- A lasting 3/8-16 thread in an aluminium vibration table, for fixture screws that are changed all the time.
- Hole in the table: M16 × 1.5, threaded to 24.6 mm and drilled to 27 mm from the top face, blind. Its counterbore is 31 mm wide and 3.3 mm deep.
- The fixture must rest on the table and not on this part.
- Pull from one fixture screw: up to 8.6 kN, reversing with the test.
- It must not shake loose, and must still come out for replacement.
- Oil mist, bare hands, indoors.
- 17 in each table, 425 a year.

Steel screws going in and out would soon wear an aluminium thread, so the wear moves to a stainless 303 bush. That grade turns cleanly and doesn't rust. At 425 a year it is bar work on the lathe.

The 30 mm head is 3 mm thick. It stops the insert at the right depth and ends 0.3 mm below the table's face, so the fixture never touches it. Below the head, a relief 2.5 mm long and 13.6 mm across lets the M16 thread run out and the head seat fully. This is the thinnest place: 74 mm² round the bore, so 8.6 kN gives at most 116 MPa.

The 3/8-16 thread runs through all 22 mm, 2.3 screw diameters. The insert ends 4.7 mm above the bottom of its hole. Thread lock holds it, and two 3 mm holes in the head take a pin spanner, to drive it in and to break it loose later. A 1.2 mm chamfer starts the thread.

CAD program (CadQuery, mm):

```python
"""Large insert."""

import cadquery as cq

UNC_3_8 = (9.525, 1.588)
M16_FINE = (16, 1.5)
INSERT_D = 30
INSERT_HEAD = 3
INSERT_L = 22
INSERT_RELIEF_D, INSERT_RELIEF, INSERT_CHAMFER = 13.6, 2.5, 1.2
SPANNER_D, SPANNER_HOLES = 3, [(-11, 0), (11, 0)]  # in each head, for a pin spanner

result = (
    cq.Workplane("XY")
    .circle(INSERT_D / 2)
    .extrude(-INSERT_HEAD)
    .faces("<Z")
    .workplane()
    .circle(INSERT_RELIEF_D / 2)
    .extrude(INSERT_RELIEF)
    .faces("<Z")
    .workplane()
    .circle(M16_FINE[0] / 2)
    .extrude(INSERT_L - INSERT_HEAD - INSERT_RELIEF)
    .faces("<Z")
    .edges()
    .chamfer(INSERT_CHAMFER)
    .faces(">Z")
    .workplane()
    .hole(UNC_3_8[0])
    .pushPoints(SPANNER_HOLES)
    .hole(SPANNER_D)
)
```
